Two motors of a small quadcopter hang from this flat frame, which also shields their 90 mm propellers from above. Measured from midway between the motor axes, x outboard and y toward the tail, the motors are at (0, ±50) mm, each with M2 screws on a 12 mm circle; substitutes may use up to 16 mm, and a screw head turns at the centre of the seat. Posts 3.5 mm across with M2 threads stand below at (0, ±100.5), (50.5, ±50), (-48.5, ±50.5) and (-42.5, 76.5), and a printed camera mount is screwed on at (-46, -70). The frame is held mainly at its inboard posts, under a joining plate, against 6.5 N of upward thrust at each motor and bumps into walls. It may reach 65 mm outboard of the motor axes, and weight matters. Yearly need: 400.

Stiffness between motor and inboard post decides this piece. The inner spoke is 5 mm wide and 3 mm thick. Thrust bends it with 6.5 × 48.5 = 315 N·mm, which gives 75 MPa on the 2.8 mm left beside the post hole and lifts the motor about 0.31 mm. Aluminium 7075-T6 yields near 500 MPa, so stiffness sets the section, and the inner spoke stays solid.

Everything else can be lighter. The rim and the two outer spokes at each motor have grooves 2 mm deep, with 0.9 mm walls and a 1 mm web. The grooves stop short of the post holes, so the screws clamp on solid metal.

Routing from plate suits the flat outline, and all grooves open to one face. Spokes meet the rim in 4 mm blends. Each seat has four slots for screw circles of 12 to 16 mm and a 7 mm centre hole. The camera mount's hole is 2.4 mm instead of 2.2, for the scatter of a print.

The model, in build123d:

```python
"""Right upper guard, drawn upside down: +z points to the ground, so the grooved face is the lower one on the aircraft."""

import math
from build123d import *

UPPER_T = 3
MOTOR_X, MOTOR_Y = 61, 50
RING_R, RIM_W = 50.5, 5
CROSS_SPOKE_W, LONG_SPOKE_W = 5, 4
SPOKE_BLEND, SEAT_BLEND, CORNER_R = 4, 2, 1.5
MOTOR_PCD, SLOT_PCD, LOBE_R, VALLEY_R, RELIEF_D = 12, 16, 3.2, 3.5, 7  # motor seat: 4 x M2 on a 12 circle
INNER_POST = (12.5, 50.5)
NOSE_SCREW = (15, -70)
TAIL_POST = (18.5, 76.5)
GROOVE_WALL, GROOVE_WEB = 0.9, 1
RIM_GROOVES = [(7, 83), (97, 140)]  # degrees round a motor from outboard; the rim stays solid at the posts and toward its roots
GROOVE_FROM, GROOVE_TO = 12, 44  # along a spoke
M2_CLEAR = 2.2
PRINT_CLEAR = 2.4
SIDES = (1, -1)


def polar(radius, angle):
    return radius * math.cos(math.radians(angle)), radius * math.sin(math.radians(angle))


def pair(point):
    """A place and its mirror image across the middle of the aircraft."""
    return [(side * point[0], point[1]) for side in SIDES]


RIM_POSTS = [(0, end * (MOTOR_Y + RING_R)) for end in SIDES] + [(RING_R, end * MOTOR_Y) for end in SIDES]
INNER_POSTS = [(x, end * y) for end in (-1, 1) for x, y in pair(INNER_POST)]
GUARD_HOLES = RIM_POSTS + [(x - MOTOR_X, y) for x, y in INNER_POSTS + [TAIL_POST] if x > 0]
GUARD_NOSE_HOLE = (NOSE_SCREW[0] - MOTOR_X, NOSE_SCREW[1])  # wider than the rest, for the scatter of a print


def rim_sketch(gap_half):
    """The oval rim, open on its inner side."""
    with BuildSketch() as rim:
        SlotCenterToCenter(2 * MOTOR_Y, 2 * RING_R + RIM_W, rotation=90)
        SlotCenterToCenter(2 * MOTOR_Y, 2 * RING_R - RIM_W, rotation=90, mode=Mode.SUBTRACT)
        with Locations((-RING_R, 0)):
            Rectangle(4 * RIM_W, 2 * gap_half, mode=Mode.SUBTRACT)
    return rim.sketch


def rim_grooves():
    wide = RIM_W - 2 * GROOVE_WALL
    arcs = [CenterArc((0, MOTOR_Y), RING_R, start, stop - start) for start, stop in RIM_GROOVES]
    with BuildSketch() as grooves:
        for arc in arcs:
            SlotArc(arc, wide)
        mirror(about=Plane.XZ)
        with Locations((RING_R, 0)):
            SlotCenterToCenter(2 * GROOVE_TO, wide, rotation=90)
    return grooves.sketch


with BuildPart() as guard:
    with BuildSketch():
        add(rim_sketch(MOTOR_Y - CROSS_SPOKE_W / 2))
        for end in SIDES:
            with Locations((0, end * MOTOR_Y)):
                Rectangle(2 * RING_R, CROSS_SPOKE_W)
                with Locations((0, end * RING_R / 2)):
                    Rectangle(LONG_SPOKE_W, RING_R)
                for angle in range(45, 360, 90):
                    with Locations(polar(SLOT_PCD / 4, angle)):
                        SlotCenterToCenter(SLOT_PCD / 2, 2 * LOBE_R, rotation=angle)
    extrude(amount=UPPER_T)

    def corners(near, far):
        """The upright edges at that distance from a motor."""
        return [e for e in guard.edges().filter_by(Axis.Z) if near < math.hypot(e.center().X, abs(e.center().Y) - MOTOR_Y) < far]

    fillet(corners(MOTOR_PCD / 2, SLOT_PCD / 2), SEAT_BLEND)
    fillet(corners(0, MOTOR_PCD / 2 - 1), VALLEY_R)
    fillet(corners(RING_R - RIM_W / 2 - 0.1, RING_R - RIM_W / 2 + 0.1), SPOKE_BLEND)
    fillet([e for e in corners(RING_R + RIM_W / 2 + 0.01, RING_R + RIM_W) if e.center().X < 0], CORNER_R)
    with BuildSketch():
        with Locations(*[(0, end * MOTOR_Y) for end in SIDES]):
            Circle(RELIEF_D / 2)
            with PolarLocations((MOTOR_PCD + SLOT_PCD) / 4, 4, 45):
                SlotCenterToCenter((SLOT_PCD - MOTOR_PCD) / 2, M2_CLEAR)
    extrude(amount=UPPER_T, mode=Mode.SUBTRACT)
    with BuildSketch(Plane.XY.offset(GROOVE_WEB)):  # the inner spokes carry the motors and stay solid
        middle, length = (GROOVE_FROM + GROOVE_TO) / 2, GROOVE_TO - GROOVE_FROM
        with Locations((middle, MOTOR_Y)):
            SlotCenterToCenter(length, CROSS_SPOKE_W - 2 * GROOVE_WALL)
        with Locations((0, MOTOR_Y + middle)):
            SlotCenterToCenter(length, LONG_SPOKE_W - 2 * GROOVE_WALL, rotation=90)
        mirror(about=Plane.XZ)
        add(rim_grooves())
    extrude(amount=UPPER_T, mode=Mode.SUBTRACT)
    with Locations(*[(x, y, UPPER_T) for x, y in GUARD_HOLES]):
        Hole(M2_CLEAR / 2)
    with Locations((*GUARD_NOSE_HOLE, UPPER_T)):
        Hole(PRINT_CLEAR / 2)

result = guard.part
```
